At the bottom of a plasma head, 50 L/min of argon with a trace of oxygen comes down a 1 mm gap between two water-cooled aluminium walls, one of them faced with ceramic. The part wanted closes the head there and lets the gas out as an even curtain 500 mm long, as cool as possible; it arrives at about 155 °C. The walls' feet form a flat face 68 × 540 mm, and the gap's middle is 8.5 mm to one side of its centreline. Seal cords lie in the walls at ±20.5 mm. Twelve M4 screws come down through the walls at ±26 mm, spaced 100 mm apart from -250 to +250 mm, and stand 7 mm out of the face. The joint carries radio-frequency current back to earth. Operators remove the part for cleaning, working from above. Make 60 a year, at most 10 mm thick.

The walls are the only cooling, so the plate must carry heat to them well: I mill it from 6061 flat bar, 68 × 540 × 8 mm. It is hard anodised against the oxygen plasma, but the joint face stays bare to pass the current.

The slit is 0.5 mm wide and 8 mm deep, right under the gap. Narrow and deep, it brings all the gas close to cooled metal. At 50 L/min the gas leaves 250 mm² at 3.3 m/s, reckoned cold.

A 63 mm slitting saw cuts it from the joint side, with its axis 23 mm above the outlet face at full depth. The saw leaves curved ends, so the slit is about 512 mm long at the inner face and exactly 500 mm at the outlet.

The twelve holes are threaded M4 in the plate itself. The screws engage 7 mm, and once undone from above they release the plate with no loose nuts below. The long lower edges have 3 mm bevels.

CAD program (CadQuery, mm):

```python
"""Nozzle plate. Cooled by the walls; its narrow, deep slit takes three quarters of what heat is left in the gas.

Its screws are undone from above; it then lies on the conveyor belt that runs under the head, and is drawn out for cleaning with no line opened.
z = 0 is the outlet face; the joint face is at z = 8."""

import math
import cadquery as cq

BODY_L = 540
TREAT_W, SLIT, NOZZLE_W, NOZZLE_T, NOZZLE_BEVEL = 500, 0.5, 68, 8, 3
SLIT_SAW, SLIT_SAW_Z = 63, 23  # the slit's ends keep the arc of the saw, whose axis runs at this height
SLIT_RUN = TREAT_W - math.sqrt(SLIT_SAW**2 - 4 * SLIT_SAW_Z**2)
ELECTRODE_T = 12
POTTING_T = 0.5
DISCHARGE_GAP = 1
DIELECTRIC_T = 1.5
RECESS_X = ELECTRODE_T / 2 + POTTING_T
WALL_X = RECESS_X + DIELECTRIC_T + DISCHARGE_GAP
SLIT_X = WALL_X - DISCHARGE_GAP / 2
NOZZLE_SCREW_X = 26
HEAD_SCREW_YS = (-250, -150, -50, 50, 150, 250)
BOTH = (-1, 1)


slit = (
    cq.Workplane("YZ", origin=(SLIT_X, 0, SLIT_SAW_Z))
    .slot2D(SLIT_RUN + SLIT_SAW, SLIT_SAW)
    .extrude(SLIT / 2, both=True)
)

plate = (
    cq.Workplane("XY")
    .box(NOZZLE_W, BODY_L, NOZZLE_T, centered=(True, True, False))
    .faces("<Z")
    .edges("|Y")
    .chamfer(NOZZLE_BEVEL)
    .cut(slit)
    .faces(">Z")
    .workplane(origin=(0, 0, 0))
    .pushPoints([(s * NOZZLE_SCREW_X, y) for s in BOTH for y in HEAD_SCREW_YS])
    .hole(4)
)

result = plate
```
